Where a transporter's crossmember meets its side rail, the corner needs stiffening against racking. The crossmember is a 152.4 mm square tube that falls away from the rail's upright inner face at 29° below horizontal; the rail is 304.8 mm high. The stiffener goes into the corner between the tube's side face and the rail, in the plane of the slope. If one side of the machine pulls while the other is held, the corner sees 3.6 kN m in that plane. Both neighbours are welded structural steel. Two are needed this year, and two opposite-handed ones follow from the same drawing.

A triangular plate lying in the slope turns the corner's bending into push and pull along two long welds. I saw it from S355 flat bar, 279.4 mm wide and 12.7 mm thick, so only the slanting cut and the bevel need work.

The edge along the tube is about 291 mm long, and the edge along the rail 279.4 mm. If the knee took all 3.6 kN m at the rail, its stress would be 6 × 3.6 × 10⁶ / (12.7 × 279.4²) = 22 MPa.

The rail's face is upright while the plate lies at 29°, so that edge is bevelled by 29° to meet it without a gap. The corner on the rail ends in a 12 mm toe; the one on the tube stays as the saw leaves it, at about 45°.

The part in CadQuery (millimetres):

```python
"""Right knee. Flat bar that lies in the crossmember's slope, bevelled to meet the rail."""

from math import radians, tan
import cadquery as cq

T1_2 = 12.7
SLOPE = 29
KNEE = 279.4
GUSSET_TOE = 12

half = KNEE / 2
bevel = T1_2 / 2 * tan(radians(SLOPE))

knee = (
    cq.Workplane("XY")
    .polyline([(-T1_2, -half), (GUSSET_TOE, -half), (GUSSET_TOE + KNEE, half), (-T1_2, half)])
    .close()
    .extrude(T1_2 / 2, both=True)
)
waste = (
    cq.Workplane("XZ")
    .polyline([(-T1_2, -T1_2 / 2), (bevel, -T1_2 / 2), (-bevel, T1_2 / 2), (-T1_2, T1_2 / 2)])
    .close()
    .extrude(KNEE, both=True)
)

result = knee.cut(waste)
```
